This is the end of a prosthetic index finger, beyond the middle joint. It bends through about 105°, pulled by a link. With 50 N on the fingertip's pad, that link pulls about 520 N.

Datum is the middle joint's axis, x toward the tip, z to the back.
- The previous segment's ears stand 10.5 mm apart.
- A bronze bush, 6.45 mm outside, is pressed through on the axis.
- The link is 3 mm thick, on a 2.5 × 10 mm pin at (5.5, −6.1).
- A coiled return spring, 8.6 mm across and 6.5 wide, sits round the bush. One leg, 0.7 mm thick and 8.7 long, pushes on this part.
- A bonded rubber pad forms the underside of the last 19 mm.

The tip must end 48 mm from the axis and turn 5° toward the middle finger, to meet the thumb. We need 100 a year.

Outside it is a fingertip, inside it is a joint. I sinter it in PA12 and ream both pin holes in line in one jig.

A 10 mm tongue enters the ears with 0.25 mm at each side. It has to hold spring, link and bush together. The spring's seat is 9.5 mm across and 6.9 mm wide, which leaves two cheeks of 1.55 mm for the bush: 520 / (6.4 × 3.1) = 26 MPa. Below it the link runs in a 3.4 mm slot, so its pin bears on 6.6 mm of nylon: 520 / (2.5 × 6.6) = 32 MPa. A groove ahead of the seat takes the spring's leg.

Beyond the joint the body widens to the finger's full 14.6 mm, then droops toward the tip. From 8 mm on it leans 5° toward the middle finger. The underside is cut away for the rubber pad.

A joint line along the back and small round wells in the side toward the middle finger are surface detail.

The part in CadQuery (millimetres):

```python
"""Index outer finger segment."""

import math
import cadquery as cq

LINK_PIN_D = 2.5
PIN_PLAY = 0.05
LINK_PIN_EYE = LINK_PIN_D + PIN_PLAY
SEAM = (0.5, 0.6)  # width and depth of a joint line
FINGERS = {"index": ((96, 26, 6), 2, 48), "middle": ((99, 5, 9), -1.5, 55), "ring": ((96, -16, 6), -5, 55), "little": ((90, -36, -1), -9.5, 44)}
LINK_T = 3
OUTER_CRANK, OUTER_CRANK_ANGLE = 8.2, 48
TONGUE_W = 10
SPRING_SEAT = (9.5, 6.9)
MIDDLE_BUSH_D = 6.4
SPRING_WIRE = 0.7
SPRING_R = 3.95
SPRING_LEGS = ((12.6, 16), (8.7, -6))  # length and rise in the first and the outer segment
OUTER_ROWS = [(-6, 7.3, -13, 5.6, 3.2), (-1, 7.3, -12.7, 5.7, 3.1), (4, 7.3, -12, 5.8, 3), (12, 7.1, -8.4, 6, 2.6)]
FINGERTIP_ROWS = [(-25, 6.6, -5.8, 6.8, 2.4), (-21, 6.6, -6.8, 6.5, 2.45), (-15, 6.7, -10, 3.8, 2.6), (-8, 6.5, -12.6, 0.6, 2.8), (-3, 5.7, -13, -2.4, 2.7), (-0.8, 4.3, -12, -4.8, 2.5), (0, 2.2, -10.2, -7, 2.3)]
FINGER_PAD = [(-19, -7), (1, -8), (1, -16), (-19, -16)]  # from the tip
LEAN_X, TIP_LEAN = 8, {"index": -5, "middle": 3.5, "ring": 3.5, "little": 3.5}  # index and middle pads close in on the thumb's plane


def polar(radius, angle):
    return radius * math.cos(math.radians(angle)), radius * math.sin(math.radians(angle))


def cross(at, d, y0=-30, y1=30):
    """A round along Y through the point (x, z) of a side view."""
    return cq.Solid.makeCylinder(d / 2, y1 - y0, cq.Vector(at[0], y0, at[1]), cq.Vector(0, 1, 0))


def side_prism(corners, half):
    """A side view (x, z), half as wide to each side."""
    return cq.Workplane("XZ", origin=(0, half, 0)).polyline(corners).close().extrude(2 * half)


def closed_spline(points):
    return cq.Wire.assembleEdges([cq.Edge.makeSpline(points, periodic=True, parameters=list(range(len(points) + 1)))])


def hoop(x, spots):
    return closed_spline([cq.Vector(x, y, z) for y, z in spots])


def oval_spots(y0, y1, z0, z1, fullness):
    """A superellipse across X."""
    middle = (y0 + y1) / 2
    spots = []
    for k in range(20):
        c, s = polar(1, 18 * k + 9)
        r = (abs(c) ** fullness + abs(s) ** fullness) ** (-1 / fullness)
        spots.append((middle + r * c * (y1 - y0) / 2, (z0 + z1) / 2 + r * s * (z1 - z0) / 2))
    return spots


def oval(x, *sizes):
    return hoop(x, oval_spots(*sizes))


def evenly(rows, count):
    """Rows at even steps, on curves that pass through the given rows and never overshoot them."""
    rates = [[(v - u) / (b[0] - a[0]) for u, v in zip(a, b)] for a, b in zip(rows, rows[1:])]
    slopes = [rates[0], *([2 * p * q / (p + q) if p * q > 0 else 0 for p, q in zip(a, b)] for a, b in zip(rates, rates[1:])), rates[-1]]
    spread = []
    for i in range(count):
        x = rows[0][0] + (rows[-1][0] - rows[0][0]) * i / (count - 1)
        k = max(k for k in range(len(rates)) if (x - rows[k][0]) / (rows[-1][0] - rows[0][0]) >= 0)
        step = rows[k + 1][0] - rows[k][0]
        t = (x - rows[k][0]) / step
        spread.append([(1 - t) ** 2 * ((1 + 2 * t) * a + t * step * p) + t * t * ((3 - 2 * t) * b + (t - 1) * step * q) for a, b, p, q in zip(rows[k], rows[k + 1], slopes[k], slopes[k + 1])])
    return spread


def back_seam(rows):
    """The joint line along the back of a digit."""
    width, depth = SEAM
    floor = [(x, top - depth) for x, _, _, top, _ in evenly(rows, 9)]
    return side_prism([(rows[0][0], 20), *floor, (rows[-1][0], 20)], width / 2)


def fingertip(length, lean):
    """The end of an outer segment, in that segment's frame."""
    return cq.Location((LEAN_X, 0, 0)) * cq.Location((0, 0, 0), (0, 0, 1), lean) * cq.Location((length - LEAN_X, 0, 0))


OUTER_PIN = polar(OUTER_CRANK, -OUTER_CRANK_ANGLE)


def outer_skin(length, lean):
    tip = [oval(x, -half, half, z0, z1, n).moved(fingertip(length, lean)) for x, half, z0, z1, n in FINGERTIP_ROWS]
    return cq.Solid.makeLoft([oval(x, -half, half, z0, z1, n) for x, half, z0, z1, n in OUTER_ROWS] + tip)


finger = "index"

length, lean = FINGERS[finger][2], TIP_LEAN[finger]
(seat_d, seat_w), (leg, rise) = SPRING_SEAT, SPRING_LEGS[1]
roof = SPRING_R + SPRING_WIRE / 2
tip = fingertip(length, lean)

heel = (OUTER_PIN[0] - 1.2, -10)
profile = (
    side_prism([(-0.8, 4.9), (5, 7), (5, 9), (length + 1, 9), (length + 1, -16), (14, -16), (11, -8.2), heel, (-4, -3)], 10)
    .edges(cq.selectors.NearestToPointSelector((11, 0, -8.2)))
    .fillet(2)
    .edges(cq.selectors.NearestToPointSelector((heel[0], 0, heel[1])))
    .fillet(3.2)
    .union(cross((0, 0), 10, -10, 10))
)
segment = cq.Workplane(obj=outer_skin(length, lean)).intersect(profile)

for side in (1, -1):  # the tongue, between the first segment's ears
    cheek = cq.Workplane("XZ").workplane(offset=side * TONGUE_W / 2)
    segment = segment.cut(
        cheek.polyline([(-7, 9), (1.5, 9), (1.5, 4), (5.2, -1.3), (14.5, -9.5), (14.5, -16), (-7, -16)]).close().extrude(side * 5)
    )
    segment = segment.cut(cheek.circle(5.1).extrude(side * 5))
segment = segment.cut(side_prism([(-7, 0), (6, -1), (10, -5), (10, -14), (-7, -14)], LINK_T / 2 + 0.2))

# the spring's seat
segment = segment.cut(cq.Workplane(obj=cross((0, 0), seat_d, -seat_w / 2, seat_w / 2)))
segment = segment.cut(side_prism([(-7, 8), (2.5, 8), (2.5, -3), (0, -4), (-7, -4)], seat_w / 2))
segment = segment.cut(
    side_prism([(0, roof + 0.4), (leg - 1, roof), (leg + 1, roof), (leg + 1, 1.5), (0, 1.5)], seat_w / 2)
    .rotate((0, 0, 0), (0, 1, 0), -rise)
)

segment = segment.cut(cross((0, 0), MIDDLE_BUSH_D)).cut(cross(OUTER_PIN, LINK_PIN_EYE))
segment = segment.cut(side_prism(FINGER_PAD, 10).val().moved(tip))

segment = segment.cut(cross((9, 2.5), 2.6, y1=-5.6))
for at, y in (((-22, 0), -5.8), ((-7, -4.6), -5.4)):
    segment = segment.cut(cross(at, 2.6, y1=y).moved(tip))

seam = back_seam([(OUTER_ROWS[-1][0] - length, *OUTER_ROWS[-1][1:])] + FINGERTIP_ROWS[:-2])
segment = segment.cut(seam.val().moved(tip))

result = segment
```
